- Half of a rigid driven axle: it joins the central gear case's flange to the outer bearing housing. Distances are outward from the vehicle's centreline.
- The flange's socket, 50.2 mm bore, runs from its floor at 66 to 80. The housing's socket, also 50.2, runs from 324 to its floor at 340.
- Suspension plates with 50.2 mm bores sit at about 200 and 245. On one side a 40 mm wide upright also stands at 110.
- A 28 mm shaft turns inside.
- Wheel load 6 kN at 390, carried by the spring at 245; drive torque reaction up to 600 N·m.
- Mud, salt and standing water.
- Needed: 240 a year.

The wheel bends the tube with 6 kN × 145 mm = 870 N·m, and the gear case twists it with up to 600 N·m.

The sockets set the outside at 50 mm, so the wall is what remains to choose. With 5 mm, bending gives 120 MPa and twist 41, about 139 combined. S355 yields at 355. I keep that distance because several plates are welded round the tube, and fatigue at the weld toes counts for more there than yield. The 40 mm bore clears the turning shaft by 6 mm all round.

The tube is standard stock, sawn square to 274 mm, so that it stands on both socket floors. It has no machined seats of its own. Welding would pull them out of line, so the precise bores belong in the flange and housing, finished after welding.

The part in build123d (millimetres):

```python
"""Axle tube."""

from build123d import *

AXLE_TUBE, AXLE_WALL = 50, 5
AXLE_TUBE_Y = (66, 340)
CUT = Mode.SUBTRACT
STANDING = (Align.CENTER, Align.CENTER, Align.MIN)


def bar(d, z0, z1, spots=((0, 0),), mode=Mode.ADD):
    """Upright cylinders from z0 to z1."""
    with Locations(*[(x, y, z0) for x, y in spots]):
        Cylinder(d / 2, z1 - z0, align=STANDING, mode=mode)


with BuildPart() as tube:
    bar(AXLE_TUBE, *AXLE_TUBE_Y)
    bar(AXLE_TUBE - 2 * AXLE_WALL, *AXLE_TUBE_Y, mode=CUT)

result = tube.part
```
